The hollow mast of a palletizer has hatches in its flat back, through which fitters reach cable clamps and chains, and each needs a cover that keeps board dust out and fingers away. Every opening is 150 wide and 180 high with 25 mm corners, in a plate 10 thick with four M5 threads round it, 176 apart across and 206 apart in height, centred on the opening; the back is 260 wide. The cover carries no load but a knock or a leaning hand, it comes off a few times a year, and 72 are wanted a year.

Nothing here needs more than a flat sheet: the mast's back is flat, and the cover only closes a hole. I cut it by laser from 2 mm DC01, with no bends and no machining.

At 200 x 230 it overlaps the opening by 25 on every side. The screws then lie in the middle of that border, 13 outside the opening and 12 inside the cover's edge, so the sheet is pressed down close to the gap that it has to close. The four holes are 5.5 for M5, which lets a fitter start all the screws by hand. The corners are rounded to 10, because the cover is handled on a ladder. It is the same both ways up and on both faces, so it can't be put back wrongly.

The model, in CadQuery:

```python
"""Hatch cover."""

import cadquery as cq

CLEAR = {3: 3.4, 4: 4.5, 5: 5.5, 6: 6.6, 8: 9, 10: 11, 12: 13.5, 20: 22}
HATCH_COVER = (200, 230, 2)
HATCH_HOLES = (176, 206)


cover = (
    cq.Workplane("XY")
    .box(*HATCH_COVER, centered=(True, True, False))
    .edges("|Z")
    .fillet(10)
    .faces(">Z")
    .workplane(origin=(0, 0, HATCH_COVER[2]))
    .rarray(*HATCH_HOLES, 2, 2)
    .hole(CLEAR[5])
)

result = cover
```
